Frame of the hinged lid over a pool cleaner's debris basket. Origin: mid-machine on the floor; y negative toward this end.

- Continues a crown 288 high, radii 255 along and 560 across. Meets the side shoulders at y −102, on a seam that leans 3.5° forward below z 226, and the body's rim at z 160, which rises along the sides from y −166 toward z 188 at y −112.
- Carries a polycarbonate window and a badge, both 2.2 thick and flush. Their 6.2 mm tabs end 11 below the crown: window (0, −68.5), (±97, −68.5), (±182, −127); badge (±45, −156). They are screwed from below, 2.9 mm.
- Hinge feet: z 248, x ±108 and ±128, y −67.5. The fixed top strip's ledge reaches y −59.
- Latch: z 192, (±30, −178.5); its finger plate is 107 wide.
- The basket seals 4.4 below the crown: against the frame under the badge, elsewhere against a lip on the window. The basket's back wall, at y −75.5, leans toward the hinge with 90 N.
- No leak at the latch: the pump sucks from inside.
- Sun; 40,000 a year.

The window has to lie flush and the basket has to seal just beneath it. So the frame has a 2.4 mm rebate over a 2 mm ledge, whose underside is the sealing level.

Window and frame expand differently: between PC and ASA, about 0.15 mm over 182 mm for 30 °C. The middle tab's cup therefore locates the window. The window's other cups are slots, 0.6 mm longer at the next pair and 1.2 mm at the outer one.

A curved lip hangs behind the basket's back wall and takes its 90 N; a second one stands at the front wall. Bosses carry the hinge feet and the latch. In front of the latch the skirt is notched for fingers, and thin walls close that recess so that the pump doesn't draw through it.

ASA withstands the sun. The frame is injection moulded, with a 2.6 mm skirt.

CAD program (build123d, mm):

```python
"""Lid."""

import math
from functools import cache
from build123d import *

WALL = 2.6
SEAM = 0.4  # gap between neighbouring covers
DRAFT, RIB_DRAFT, PIN_DRAFT = 1.0, 0.6, 0.55
SHUT_OFF = 3.5  # the lean of an edge along which the halves of a mould shut on each other
ROOT_R = 0.6  # at the roots of ribs and bosses
CUT, KEEP = Mode.SUBTRACT, Mode.INTERSECT
XY, YZ, XZ = Plane.XY, Plane.YZ, Plane.XZ
ST29 = (2.9, 2.3, 3.2, 6.2)
ST35 = (3.5, 2.8, 3.9, 7.4)
SEAM_Z = 160
SKIRT_PLAN, SKIRT_DRAFT = (215, 197, 490, 1400, 38), 1.5  # half width, half length, radii of sides, ends and corners; the skirt leans in by 1.5 degrees as it rises
CROWN_Z, CROWN_ALONG, CROWN_ACROSS, CROWN_EDGE = 288, 255, 560, 11
TAB_Y, TAB_Z = 69, 202
SEAM_LINE = [(240, SEAM_Z), (166, SEAM_Z, 30), (112, 188, 120), (TAB_Y, TAB_Z)]  # (y, z) of the seam along the body's rim
TAB_LINE = [(48, 171, 6), (0, 178, 250)]
LATCH_X = 54
LATCH_Y = -186
NOTCH_Z = 174
LATCH_TOP = 192
LATCH_SCREWS = [(-30, -178.5), (30, -178.5)]
LID_Y, PANE, LEDGE = 102, 2.2, 4.4  # where the lid's rim meets the shoulder; the window's thickness, and the underside of its ledge
WINDOW = [(0, -57.8), (146, -57.8, 6), (196, -96, 5), (191, -124, 60), (170, -176, 26), (0, -188, 900)]
OPENING = [(0, -75), (147, -75, 8), (183, -103, 6), (161, -167, 20), (86, -172, 3), (66, -141, 20), (0, -143, 500)]
WINDOW_SCREWS = [(0, -68.5), *((s * x, y) for x, y in ((97, -68.5), (182, -127)) for s in (-1, 1))]
TAB_SLOTS = [0, 0.6, 0.6, 1.2, 1.2]  # the middle tab locates the window, and the others' cups are this much longer across
LID_SKIRT_Z = 226  # from here down the seam between lid and shoulder leans forward
LID_NOTCH = [(0, 150), (LATCH_X + 21 * math.tan(math.radians(SHUT_OFF)), 150), (LATCH_X, NOTCH_Z - 3, 4), (0, NOTCH_Z + 2, 300)]  # (x, z) in front of the latch
BADGE_SCREWS, TAB_DROP = [(-45, -156), (45, -156)], 11
HINGE_X = 118
FOOT_Y = -67.5
FOOT_Z = 248
FOOT_SCREWS = 10
BASKET_PLAN = [(148, -75.8, 6), (148, -168, 22), (-148, -168, 22), (-148, -75.8, 6)]  # at z 258; the walls lean


def both(half):
    """The whole of an outline that is symmetric about its first coordinate."""
    return list(half) + [(-p[0], *p[1:]) for p in reversed(half) if p[0]]


def outline(corners, grow=0.0):
    """A closed wire through corners (u, v) or (u, v, radius), moved outward by grow."""
    points = [Vector(*c[:2]) for c in corners]
    turn = math.copysign(1, sum(a.cross(b).Z for a, b in zip(points, points[1:] + points[:1])))
    ends = []
    for k, (p, c) in enumerate(zip(points, corners)):
        a, b = (p - points[k - 1]).normalized(), (points[(k + 1) % len(points)] - p).normalized()
        bend = math.atan2(a.cross(b).Z, a.dot(b))
        if abs(bend) < 1e-6:
            continue
        out = Vector(a.Y + b.Y, -a.X - b.X).normalized() * turn
        p, convex = p + out * (grow / math.cos(bend / 2)), math.copysign(1, bend * turn)
        r = max(c[2] + convex * grow, 0.4) if len(c) > 2 else 0
        reach = r * math.tan(abs(bend) / 2)
        ends.append((p - a * reach, p - out * (convex * r * (1 / math.cos(bend / 2) - 1)), p + b * reach, r, b))
    edges = []
    for (start, middle, end, r, way), following in zip(ends, ends[1:] + ends[:1]):
        assert (following[0] - end).dot(way) > 0, f"the radii overlap at {middle}"
        if r:
            edges.append(Edge.make_three_point_arc(start, middle, end))
        edges.append(Edge.make_line(end, following[0]))
    return Wire(edges)


def prism(plane, corners, start, end, grow=0.0, draft=0.0):
    """An outline drawn out along the plane's normal; it narrows from start to end by the draft."""
    first = plane.offset(start) * outline(corners, grow)
    if not draft:
        return Solid.extrude(Face(first), plane.z_dir * (end - start))
    return Solid.make_loft([first, plane.offset(end) * outline(corners, grow - abs(end - start) * slope(draft))], ruled=True)


def slope(degrees):
    return math.tan(math.radians(degrees))


def plan(sizes, z, inset=0.0):
    """Two side arcs, two end arcs and four round corners at height z."""
    a, b, side, end, corner = (v - inset for v in sizes)
    p, q = Vector(a - side, 0), Vector(0, b - end)
    gap = (q - p).length
    along = ((side - corner) ** 2 - (end - corner) ** 2 + gap**2) / (2 * gap)
    way = (q - p) / gap
    centre = p + way * along + Vector(-way.Y, way.X) * math.sqrt((side - corner) ** 2 - along**2)
    u, v = (centre - p).normalized(), (centre - q).normalized()
    at = lambda way, i, j: Vector(i * (centre.X + corner * way.X), j * (centre.Y + corner * way.Y), z)
    m, arc = (u + v).normalized(), Edge.make_three_point_arc
    return Wire([e for s in (1, -1) for e in (
        arc(at(u, s, -s), (s * a, 0, z), at(u, s, s)), arc(at(u, s, s), at(m, s, s), at(v, s, s)),
        arc(at(v, s, s), (0, s * b, z), at(v, -s, s)), arc(at(v, -s, s), at(m, -s, s), at(u, -s, s)))])


def cone(plane, at, start, end, d, draft=0.0):
    """A pin, boss or hole along the plane's normal, d across at its start; it narrows toward its end by the draft."""
    seat = Plane(plane.from_local_coords((*at, start)), x_dir=plane.x_dir, z_dir=plane.z_dir * math.copysign(1, end - start))
    length = abs(end - start)
    return Solid.make_cone(d / 2, d / 2 - length * slope(draft), length, seat) if draft else Solid.make_cylinder(d / 2, length, seat)


def oblong(length, width, radius=0.0, at=(0, 0)):
    """The corners of a rectangle."""
    return [(at[0] + i * length / 2, at[1] + j * width / 2, *[radius][:bool(radius)]) for i, j in ((1, 1), (-1, 1), (-1, -1), (1, -1))]


def slot(plane, at, start, end, d, longer, draft=0.0):
    """A hole or boss as from cone, drawn out along the plane's first axis."""
    return prism(plane, oblong(d + longer, d, d / 2 - 0.2, at), start, end, draft=draft) if longer else cone(plane, at, start, end, d, draft)


def creases(shape, where, hollow=True):
    """The sharp inside corners of a shape, or else its sharp outside edges, whose middles pass the test where."""
    meeting, found = {}, []
    for face in shape.faces():
        for edge in face.edges():
            meeting.setdefault(edge, []).append(face)
    for edge, faces in meeting.items():
        middle = edge.position_at(0.5)
        if len(faces) == 2 and where(middle):
            a, b = (face.normal_at(middle) for face in faces)
            if a.get_angle(b) > 30 and shape.is_inside(middle + (a - b).normalized() * 0.05) == hollow:
                found.append(edge)
    return found


def near(plane, places, reach):
    """A test for creases: those within reach of one of these places, seen along the plane's normal."""
    return lambda point: any(math.dist(tuple(plane.to_local_coords(point))[:2], at) < reach for at in places)


def polar(radius, degrees):
    return radius * math.cos(math.radians(degrees)), radius * math.sin(math.radians(degrees))


def crown_z(x, y):
    """Height of the crown's outside."""
    radius = CROWN_ACROSS - CROWN_ALONG + math.sqrt(CROWN_ALONG**2 - y**2)
    return CROWN_Z - CROWN_ACROSS + math.sqrt(radius**2 - x**2)


def tab_seat(at):
    return round(crown_z(*at) - TAB_DROP, 1)


def boss(at, seat, screw):
    """A boss that hangs from the crown down to its seat, to be trimmed by the dome."""
    return cone(XY, at, seat, crown_z(*at) + 6, screw[3], -RIB_DRAFT)


def pilot(at, seat, screw, skin=2.2):
    return cone(XY, at, seat, crown_z(*at) - skin, screw[1], PIN_DRAFT)


@cache
def dome(inset=0.0, under=None):
    """The crown and its skirt, of which lids, shoulders and top strip are parts; under: the crown's own inset."""
    axis = Axis((0, 0, CROWN_Z - CROWN_ACROSS), (0, 1, 0))
    centre, radius = CROWN_Z - CROWN_ALONG, CROWN_ALONG - (under or inset)
    y, z = polar(radius, 30)
    with BuildPart() as shape:
        with BuildSketch(YZ):
            with BuildLine():
                Bezier((-y, centre + z), (0, centre + 2 * radius), (y, centre + z), weights=(1, 0.5, 1))  # an arc of 120 degrees
                Polyline((y, centre + z), (y, 80), (-y, 80), (-y, centre + z))
            make_face()
        add(revolve(axis=axis, revolution_arc=60, mode=Mode.PRIVATE).rotate(axis, -30))
        add(Solid.make_loft([plan(SKIRT_PLAN, z, inset + (z - SEAM_Z) * slope(SKIRT_DRAFT)) for z in (150 - inset, 300)], ruled=True), mode=KEEP)
        fillet(shape.faces().sort_by(Axis.Z)[-1].edges(), CROWN_EDGE - inset)
    return shape.part.solid()


def above_seam(grow=0.0, tab=True):
    """All that lies above the seam along the body's rim."""
    return prism(YZ, both([(0, 400), (240, 400), *SEAM_LINE, *TAB_LINE * tab]), -300, 300, grow)


def behind_lid(grow=0.0):
    """What lies behind the leaning rear edges of the front lid's skirt."""
    return prism(YZ, [(-LID_Y - (LID_SKIRT_Z - z) * slope(SHUT_OFF), z) for z in (130, 250)] + [(0, 250), (0, 130)], WINDOW[2][0] + 0.5, 260, grow)


def lid_room(grow=0.0):
    """What the front lid takes out of the dome."""
    room = prism(XY, both([*WINDOW[:2], (WINDOW[2][0] + 0.5, WINDOW[2][1]), (195.5, -LID_Y), (240, -LID_Y), (240, -240), (0, -240)]), 140, 310, grow)
    edge = behind_lid(-grow) & prism(XY, oblong(600, 20, at=(0, -LID_Y - 9 + grow)), 130, LID_SKIRT_Z + 10)
    return room.cut(edge, edge.mirror(YZ))


def arm_screws():
    return [(s * HINGE_X + t * FOOT_SCREWS, FOOT_Y) for s in (-1, 1) for t in (-1, 1)]


def rebate():
    """The window's seat with its round inside corner, and what runs out past the edges at which the window meets the fixed covers."""
    back, ledge = 0.3 - LID_Y, dome(PANE + 0.2)
    seat = prism(XY, both([(0, back), (WINDOW[2][0] - 1, back), *WINDOW[3:]]), SEAM_Z, 310, SEAM) - ledge
    seat = seat.fillet(SEAM, creases(seat, lambda point: point.Y < -LID_Y - 1 and point.Z < 230, hollow=False))
    return [prism(XY, both([(0, -30), (240, -30), (240, back), (0, back)]), 140, 310, SEAM) - ledge, seat]


def rim_lip(y, way, reach, depth):
    """A lip that follows the crown across, beside the basket's rim, and leads it in; way: the side on which the lip stands."""
    axis, z = Axis((0, 0, CROWN_Z - CROWN_ACROSS), (0, 1, 0)), crown_z(0, y)
    section = [(0, -3.5), (0.1, 3 - depth), (0.9, -depth), (1.8, -depth), (2.1, -3.5)]
    return Solid.revolve(Face(YZ * outline([(y + way * u, z + v) for u, v in section])), 2 * reach, axis).rotate(axis, -reach)


def lid_tabs():
    """Each tab of window and badge."""
    return [*zip(WINDOW_SCREWS, TAB_SLOTS), *((at, 0) for at in BADGE_SCREWS)]


with BuildPart() as lid:
    add(dome())
    add(lid_room(), mode=KEEP)
    add(above_seam(), mode=KEEP)
    add(prism(XY, oblong(500, 40, at=(0, -41)), 140, 310), mode=CUT)
    add(rebate(), mode=CUT)
    add(dome(WALL, LEDGE), mode=CUT)
    add(prism(XY, both(OPENING), 140, 310), mode=CUT)
    add(prism(XZ, both(LID_NOTCH), 190, 220), mode=CUT)
    # Two lips hold the basket's long walls against the suction, so that its rim stays on the seal
    add([lip & dome(WALL / 2, LEDGE - 1) for lip in (rim_lip(OPENING[0][1] + 0.05, 1, 13, 11.5), rim_lip(BASKET_PLAN[1][1] - 0.5, -1, 8, 13.5))])
    fillet(creases(lid.part, near(XY, [(0, OPENING[0][1] + 4), (0, BASKET_PLAN[1][1])], 3)), ROOT_R)
    # Cups for the window's and badge's tabs, bosses for the hinge arms and the latch
    inside = [slot(XY, at, tab_seat(at) - 2, tab_seat(at) + 20, 10.4, longer, -DRAFT) for at, longer in lid_tabs()]
    inside += [boss(at, FOOT_Z, ST35) for at in arm_screws()] + [boss(at, LATCH_TOP, ST35) for at in LATCH_SCREWS]
    add(Compound(inside) & dome(LEDGE - 1))
    fillet(creases(lid.part, near(XY, WINDOW_SCREWS[3:] + BADGE_SCREWS, 7)) + creases(lid.part, near(XY, LATCH_SCREWS + arm_screws(), 4.5)), ROOT_R)
    # Walls close the finger recess against the latch, so that the pump doesn't draw through it
    walls = [prism(XY, oblong(2 * LATCH_X + 2, 1.6, at=(0, LATCH_Y - 1.2)), NOTCH_Z + 3, 215, draft=-RIB_DRAFT)]
    walls += [prism(XY, oblong(1.5, 12, at=(s * (LATCH_X + 1.4), LATCH_Y - 6.4)), NOTCH_Z - 8, 215, draft=-RIB_DRAFT) for s in (-1, 1)]
    add([wall & dome(WALL / 2, LEDGE - 1) for wall in walls])
    add([slot(XY, at, tab_seat(at), tab_seat(at) + 20, ST29[3] + 0.6, longer, -DRAFT) for at, longer in lid_tabs()], mode=CUT)
    add([slot(XY, at, tab_seat(at) - 3, tab_seat(at) + 1, ST29[2], longer) for at, longer in lid_tabs()], mode=CUT)
    add([pilot(at, FOOT_Z, ST35, 4.4) for at in arm_screws()] + [pilot(at, LATCH_TOP, ST35, 6.6) for at in LATCH_SCREWS], mode=CUT)

result = lid.part
```
